A height-adjustable carriage runs on an upright aluminium profile, 80 × 40 mm with 3 mm corners, and we need the piece that closes the profile's upper end and stops the carriage at its lowest point. Take the centre of the end face as datum. Two 6.8 mm holes run down the profile at 20 mm either side along the long axis, and a tapped M6 cross hole breaks into each from the narrow side, 6 mm below the end.

The carriage's flat underside, 81 × 28 mm and flush with one long side, comes to rest here with about 120 N, at most 8 mm above the end. Its gliders, 15.6 mm wide, rise past the middle of both narrow sides and reach 8 mm in from them. It is used indoors and touched by hand; 300 a year.

The cap closes the end, takes a light stop load and must let two gliders through. At 300 a year PA12 printed from powder suits it, since pegs and notches need no tool.

The plate has the profile's 80 × 40 mm outline and is 5 mm thick, inside the 8 mm allowed. Its upper edge is rounded by 2.5 mm for hands, which still leaves about 1,700 mm² under the carriage: 120 N make less than 0.1 MPa.

Two 6.3 mm pegs, 12 mm long, drop into the 6.8 mm holes with room for the print's scatter. The cross holes meet them at half their length, so a set screw from each side can hold them. Each narrow side has a notch 17 mm wide and 9 mm deep. That clears the gliders by 0.7 mm at each flank and 1 mm at the tip. The peg ends are chamfered by 0.7 mm to find their holes.

CAD program (FreeCAD, mm):

```python
"""Top cap."""

import FreeCAD as App
import Part
from FreeCAD import Vector

SIDES = (-1, 1)
COLUMN_W = 80
COLUMN_D = 40
COLUMN_R = 3
GROOVE_X = 20
CAP_H = 5
PEG_D = 6.3
PEG_L = 12
CAP_NOTCH = (9, 17)  # depth and width; the long gliders rise through the top cap


def end_cap(w, d, r, height, edge, pegs, peg_d, peg_l):
    """Stands on z = 0; its pegs stand in the holes of the piece below."""
    cap = Part.makeBox(w, d, height, Vector(-w / 2, -d / 2, 0))
    corners = [e for e in cap.Edges if abs(e.CenterOfMass.z - height / 2) < 0.01]
    cap = cap.makeFillet(r, corners)
    top = [e for e in cap.Edges if e.CenterOfMass.z > height - 0.01]
    cap = cap.makeFillet(edge, top)
    cap = cap.fuse([Part.makeCylinder(peg_d / 2, peg_l, Vector(x, y, -peg_l)) for x, y in pegs])
    cap = cap.removeSplitter()
    tips = [e for e in cap.Edges if e.CenterOfMass.z < -peg_l + 0.01]
    return cap.makeChamfer(0.7, tips)


cap = end_cap(COLUMN_W, COLUMN_D, COLUMN_R, CAP_H, 2.5, [(s * GROOVE_X, 0) for s in SIDES], PEG_D, PEG_L)
for s in SIDES:
    corner = Vector(s * COLUMN_W / 2 - CAP_NOTCH[0], -CAP_NOTCH[1] / 2, 0)
    cap = cap.cut(Part.makeBox(2 * CAP_NOTCH[0], CAP_NOTCH[1], CAP_H, corner))

result = cap.removeSplitter()
Part.show(result)
```
